Between a servo motor's rear bracket and its encoder cover sits a base that holds the encoder. Heights count rearward from the bracket's face.

- Bracket: a hub of 54.93 mm projects 14 mm. Four M4 threads lie on a 34 mm radius at 45 degrees, in a wall 7 mm thick with a brake behind it. A face O-ring occupies diameters 85 to 90.4.
- Encoder carrier: a ring from 58.5 to 62.9 mm across that must stand flat at 7.5. Two M3 screws at (±34.5, 0) hold it and reach 5.8 mm past its foot.
- Cover: bore 84.3 mm, gasket face at 5.2. M4 screws at (25.5, 42.5) and its quarter turns reach 4.4 mm past that face. Its outline is a 96 mm circle with lugs to 50 mm and a neck 41.5 mm wide, 65.5 mm high; its gasket is 43.5 mm wide at the neck.
- No screw hole may lead water inside. 6,000 a year.

The lugged outline and hollow underside suit die casting in A380; both faces and the bore are then turned.

The base is 5.2 mm thick under the cover's gasket. Inside that, an 84 mm pad rises 2.3 mm, which puts the carrier at its height and guides the cover's bore with 0.15 mm of play all round. The 55 mm bore centres on the hub and has a 1 mm lead-in.

The carrier's ring overlaps the heads of the four screws that hold the base, so these are countersunk flush. An M4 × 14 then enters the bracket by 6.5 mm and stays short of the brake.

Eight pockets, 3.5 mm deep, lighten the underside. The ribs between them lie every 45 degrees, exactly where the base and carrier screws pass, so those holes keep full depth. The cover's threads lie outside the face O-ring, and the others inside the sealed room.

The model, in build123d:

```python
"""Encoder base."""

import functools
from math import cos, radians, sin, tan
from build123d import *

STOCK, PARTING_STOCK = 0.5, 0.8  # left on machined faces; the gate lies in the stock of the parting face
SHORT_DRAFT = 4
CHAMFER, BLEND = 0.5, 0.8
M3 = 3
M4 = 4
CLEAR = {M3: 3.4, M4: 4.5}
SINK_D = 9  # countersink for ISO 10642 M4
SQUARE = 130
HUB_D = 55
BASE_T = 5.2
PAD_D = 84
PAD_H = 2.3
BASE_SCREW_R, BASE_POCKET = 34, (61, 81, 3.5)
RIM_D, LUG_OUT, LUG_SIDES, COVER_SCREW = 96, 50, (-22, 31), (25.5, 42.5)
NECK_TOP = 65.5
BOARD_SCREW_R = 34.5


def polar(r, angle):
    return r * cos(radians(angle)), r * sin(radians(angle))


def turned(point, angle):
    c, s = polar(1, angle)
    return point[0] * c - point[1] * s, point[0] * s + point[1] * c


def pinwheel(point):
    return [turned(point, angle) for angle in range(0, 360, 90)]


def level(z):
    return Plane.XY.offset(z)


def figure(points, plane=Plane.XY):
    """A polygon through (u, v) or (u, v, corner radius)."""
    bends = []
    for before, corner, after in zip([points[-1], *points], points, [*points[1:], points[0]]):
        at = Vector(corner[:2])
        back, on = (Vector(before[:2]) - at).normalized(), (Vector(after[:2]) - at).normalized()
        half, radius = radians(back.get_angle(on)) / 2, sum(corner[2:])
        bends.append([at + back * (radius / tan(half)), at + (back + on).normalized() * (radius / sin(half) - radius), at + on * (radius / tan(half))] if radius else [at])
    edges = [Edge.make_three_point_arc(*bend) for bend in bends if len(bend) == 3]
    edges += [Edge.make_line(one[-1], other[0]) for one, other in zip(bends, [*bends[1:], bends[0]]) if (one[-1] - other[0]).length > 1e-6]
    face = Face(Wire.combine(edges)[0])
    return plane * (face if face.normal_at().Z > 0 else -face)


def section(points):
    """Half a round piece's section, through (diameter, z) or (diameter, z, corner radius)."""
    return figure([(p[0] / 2, *p[1:]) for p in points], Plane.XZ)


def bores(places, diameter, plane=Plane.XY):
    with BuildSketch(plane) as sketch:
        with Locations(*places):
            Circle(diameter / 2)
    return sketch.sketch


def sectors(inner, outer, rib, start, end):
    """Eight pockets between ribs."""
    with BuildPart() as pocket:
        with BuildSketch(level(start)) as sketch:
            Circle(outer / 2)
            Circle(inner / 2, mode=Mode.SUBTRACT)
            apex = rib / 2 / sin(radians(22.5))
            add(figure([turned((apex + x, y), 22.5) for x, y in ((0, 0), polar(outer, -22.5), polar(outer, 22.5))]), mode=Mode.INTERSECT)
            fillet(sketch.vertices(), 2)
        extrude(amount=end - start, taper=6)
        fillet(pocket.edges().group_by(Axis.Z)[-1], BLEND)
    with BuildPart() as pockets:
        with PolarLocations(0, 8):
            add(pocket.part)
    return pockets.part


COVER_SCREWS = pinwheel(COVER_SCREW)
BASE_SCREWS = pinwheel(polar(BASE_SCREW_R, 45))
BOARD_SCREWS = [(BOARD_SCREW_R, 0), (-BOARD_SCREW_R, 0)]


def cover_outline(plane, less=0):
    """A circle with a pinwheel of lugs, and the neck."""
    near, far = LUG_SIDES
    with BuildSketch(plane) as sketch:
        Circle(RIM_D / 2 - less)
        for angle in range(0, 360, 90):
            with Locations(turned(((near + far) / 2, LUG_OUT / 2), angle)):
                Rectangle(far - near - 2 * less, LUG_OUT - 2 * less, rotation=angle)
        with Locations((0, NECK_TOP / 2)):
            Rectangle(-2 * near - 2 * less, NECK_TOP - 2 * less)
        fillet(sketch.vertices(), 1)
    return sketch.sketch


def base_bore():
    with BuildPart() as core:
        extrude(bores([(0, 0)], HUB_D - 0.6, level(-PARTING_STOCK)), amount=PARTING_STOCK + BASE_T + PAD_H + STOCK, taper=2.5)
    return core.part


@functools.cache
def base_casting():
    parting = -PARTING_STOCK
    with BuildPart() as casting:
        extrude(cover_outline(level(parting)), amount=BASE_T + STOCK - parting, taper=2)
        extrude(bores([(0, 0)], PAD_D + 3 * STOCK, level(BASE_T + STOCK)), amount=PAD_H, taper=SHORT_DRAFT)
        add(base_bore(), mode=Mode.SUBTRACT)
        add(sectors(*BASE_POCKET[:2], 10, parting, BASE_POCKET[2]), mode=Mode.SUBTRACT)
    return casting.part


top = BASE_T + PAD_H
with BuildPart() as base:
    add(base_casting())
    revolve(section([(0, -2), (2 * SQUARE, -2), (2 * SQUARE, 0), (HUB_D + 4 * CHAMFER, 0), (HUB_D, 2 * CHAMFER), (HUB_D, top),
                     (PAD_D - 2 * CHAMFER, top), (PAD_D, top - CHAMFER), (PAD_D, BASE_T), (2 * SQUARE, BASE_T), (2 * SQUARE, top + 2), (0, top + 2)]), mode=Mode.SUBTRACT)
    extrude(bores(COVER_SCREWS, M4), amount=top, mode=Mode.SUBTRACT)
    extrude(bores(BOARD_SCREWS, M3), amount=top, mode=Mode.SUBTRACT)
    with Locations(level(top)):
        with Locations(*BASE_SCREWS):
            CounterSinkHole(CLEAR[M4] / 2, SINK_D / 2, top, counter_sink_angle=90)

result = base.part
```
